A bicycle's rear derailleur needs a carrier on the right rear dropout that can be changed after a fall, so that the frame is spared; 30,000 are needed a year. Measured from the wheel axle's centre, x to the rear and y up, it lies in a recess 3.5 mm deep in the outer face of a 7 mm dropout: the recess has its edges 12 mm ahead of and 10 mm above the axle, a 4.5 mm inside corner and an M4 tapped hole at (14, 3), and the dropout ends about 15 mm below the axle. The 10 mm axle leaves downward, 20 degrees forward of vertical, a skewer clamps over it, and the derailleur has an M10 x 1 bolt at (10, -28) and a stop screw that pushes on a face 60 degrees below the rearward horizontal, about 11 mm from that bolt.

The part must fill the recess, let the axle pass and give way before the dropout does. I stamp it from 7 mm 6061-T6 plate and mill the upper part to 3.5 mm, so that it lies flush in the recess. From 16 mm below the axle it keeps the full 7 mm, which gives the M10 x 1 thread its length.

The thin lap has a quarter of the bending strength of 7 mm plate of the same width, so a knock should bend it there. The outline stays 0.1 mm clear of the recess's edges. A 10.3 mm slot follows the axle's way out. The skewer does the clamping; one M4 screw, through a 4.5 mm hole, only keeps the part in place while the wheel is out.

The eye is 17 mm across and leaves 3.5 mm of metal round the thread. Under it a ledge reaches 13 mm from the eye's centre, for the stop screw.

The model, in CadQuery:

```python
"""Hanger."""

import math
import cadquery as cq

DROPOUT_T = 7
DROPOUT_SLOT = 10.3
SLOT_LEAN = 20
HANGER, HANGER_EYE, HANGER_STOP = (10, -28), 8.5, (13, -60)  # standard derailleur hanger: M10 x 1 eye, and the stop's reach and angle
HANGER_CORNER, HANGER_LAP, HANGER_SCREW = (-12, 10, 4.5), 3.5, (14, 3)  # it lies in a recess of the right dropout


def polar(r, angle):
    return r * math.cos(math.radians(angle)), r * math.sin(math.radians(angle))


def outline(points):
    """A face from corners (x, y) or (x, y, radius)."""
    corners = [p[:2] for p in reversed(points)]
    face = cq.Sketch().polygon(corners + corners[:1])
    for x, y, radius in (p for p in points if len(p) == 3):
        face = face.vertices(cq.selectors.NearestToPointSelector((x, y, 0))).fillet(radius).reset()
    return face


def bore(d, place):
    return cq.Workplane("XY").moveTo(*place).circle(d / 2).extrude(DROPOUT_T)


def axle_slot():
    angle = 270 - SLOT_LEAN
    return (
        cq.Workplane("XY")
        .moveTo(*polar(15, angle))
        .slot2D(30 + DROPOUT_SLOT, DROPOUT_SLOT, angle)
        .extrude(DROPOUT_T)
    )


HANGER_STEP = -16


def hanger_blank():
    (x, y, corner), (reach, angle), (ex, ey) = HANGER_CORNER, HANGER_STOP, HANGER
    tip, back = ((ex + dx, ey + dy) for dx, dy in (polar(reach, angle), polar(reach, angle - 50)))
    face = outline([(x + 0.1, -9, 2), (x + 0.1, y - 0.1, corner), (20.5, y - 0.1, 4), (20.5, -8, 20), (ex + HANGER_EYE, ey), (ex, ey),
                    tip, (*back, 8), (0, ey - 4, 8), (0, HANGER_STEP)])
    eye = cq.Workplane("XY").moveTo(ex, ey).circle(HANGER_EYE).extrude(DROPOUT_T)
    return cq.Workplane("XY").placeSketch(face).extrude(DROPOUT_T).union(eye)


lap = (
    cq.Workplane("XY", origin=(0, 0, HANGER_LAP))
    .moveTo(-30, HANGER_STEP)
    .lineTo(30, HANGER_STEP)
    .lineTo(30, 30)
    .lineTo(-30, 30)
    .close()
    .extrude(DROPOUT_T - HANGER_LAP)
)

hanger = (
    hanger_blank()
    .cut(lap)
    .cut(axle_slot())
    .cut(bore(10, HANGER))
    .cut(bore(4.5, HANGER_SCREW))
)

result = hanger
```
